A distance sensor and its protective shell go on the end of the robot. Design what joins them to the arm's standard tool face, and cover the gap between the turning flange and the fixed arm behind it.

Heights are from the tool face, positive toward the tool.
- Flange: 80 mm spigot 6 mm high, then a rim 90 mm across down to -22. Four M6 threads on a 63 mm circle, 14 mm deep; a 6 mm pin, 45° from one of them, stands 4 mm proud.
- Fixed arm: 117 mm across, from -23 back. The flange turns ±180° at 200°/s.
- Sensor: foot 76 mm across and 4 mm thick, on the same four M6 × 20 screws.
- Shell: 117 mm across, six M4 × 8 screws on a 106 mm circle through a 3 mm foot.
- A socket in the middle of the flange, 20 mm across at its front, must not be covered by this part.

Sensor, shell and this part together stay under 2 kg. 400 a year.

The load is a light sensor, so weight matters more than strength: 6061-T6 aluminium, turned from bar. All its main shapes are round about one axis.

A 5 mm plate lies on the tool face. With the sensor's 4 mm foot on top, the M6 × 20 screws still enter 11 mm of thread. An 80.1 mm bore, 5 mm deep, centres it on the spigot. It stops 1 mm above the rim's shoulder, so only the tool face carries it.

Outside the rim the metal is 14 mm thick. That leaves room for the shell's M4 threads, 7 mm deep, without breaking through.

From there a skirt with a 3 mm wall runs back to 52 mm behind the tool face. It hangs over the gap and 29 mm of the fixed arm, 1.5 mm clear all round. It is 126 mm across. A 26 mm hole in the middle leaves the way to the socket open.

The model, in CadQuery:

```python
"""Tool adapter. z runs toward the tool, and the tool face lies at z = 64: take 64 off for the brief's heights."""

import math
import cadquery as cq

LEAD_IN = 0.5
SEAT_FIT = 0.1
SPLINE = 87
SPLINE_FACE = 42
TUBE = 58.5  # radius of the arm at a roll joint

# bolt circle, pin hole, spigot and recess of ISO 9409-1-63-4-M6
FLANGE_THICK = 22
FLANGE_CIRCLE = 63
FLANGE_SPIGOT = 80
FLANGE_SCREW_HOLE = 6.6
FLANGE_PIN = 6
FLANGE_PIN_AT = 45
FLANGE_TURN = 30

TOOL_CIRCLE = 106
TOOL_SKIRT = 63
TOOL_SKIRT_FROM = 12
TOOL_PLATE = 5
TAP, TAP_CORE, TAP_DEPTH = 4, 3.3, 7

TOOL_FACE = SPLINE_FACE + FLANGE_THICK
TOOL_SEAT = TOOL_FACE + TOOL_PLATE


def chamfered(points):
    """A profile of (r, z) in which a third number is a chamfer on that corner."""
    out = []
    for before, (r, z, *edge), after in zip(points[-1:] + points[:-1], points, points[1:] + points[:1]):
        here = cq.Vector(r, z)
        cut = [here + (cq.Vector(*other[:2]) - here).normalized() * edge[0] for other in (before, after)] if edge else [here]
        out += [(p.x, p.y) for p in cut]
    return out


def tool_adapter_profile():
    """Centred on the tool flange's spigot; its skirt hangs over the last seam."""
    c, r, rim, skirt = LEAD_IN, (FLANGE_SPIGOT + SEAT_FIT) / 2, SPLINE / 2 + 2.5, TUBE + 1.5
    return [
        (13, TOOL_FACE, c),
        (r, TOOL_FACE),
        (r, TOOL_FACE - 5, c),
        (rim, TOOL_FACE - 5),
        (rim, TOOL_FACE - 9, c),
        (skirt, TOOL_FACE - 9),
        (skirt, TOOL_SKIRT_FROM, c),
        (TOOL_SKIRT, TOOL_SKIRT_FROM, c),
        (TOOL_SKIRT, TOOL_SEAT, c),
        (13, TOOL_SEAT, c),
    ]


def tapped_hole():
    """What a blind tapped hole takes away; it ends in the drill's point."""
    drilled = TAP_DEPTH + 2 + TAP / 4  # deeper than its thread
    return (
        cq.Workplane("XZ")
        .polyline([
            (0, 0.5),
            (TAP / 2, 0.5),
            (TAP / 2, -TAP_DEPTH),
            (TAP_CORE / 2, -TAP_DEPTH),
            (TAP_CORE / 2, -drilled),
            (0, -drilled - 0.3 * TAP_CORE),
        ])
        .close()
        .revolve(360, (0, 0), (0, 1))
        .val()
    )


seat = cq.Workplane("XY", origin=(0, 0, TOOL_SEAT))
pin_angle = math.radians(FLANGE_PIN_AT + FLANGE_TURN)

piece = (
    cq.Workplane("XZ")
    .polyline(chamfered(tool_adapter_profile()))
    .close()
    .revolve(360, (0, 0), (0, 1))
)

# tool flange's bolts and pin
bolts = (
    seat.polarArray(FLANGE_CIRCLE / 2, FLANGE_TURN, 360, 4)
    .circle(FLANGE_SCREW_HOLE / 2)
    .extrude(-(TOOL_PLATE + 0.5))
)
pin = (
    seat.center(FLANGE_CIRCLE / 2 * math.cos(pin_angle), FLANGE_CIRCLE / 2 * math.sin(pin_angle))
    .circle((FLANGE_PIN + 0.2) / 2)
    .extrude(-(TOOL_PLATE + 0.5))
)

# tool screws
tap = tapped_hole()
taps = seat.polarArray(TOOL_CIRCLE / 2, 30, 360, 6).eachpoint(lambda loc: tap.moved(loc))

result = piece.cut(bolts).cut(pin).cut(taps)
```
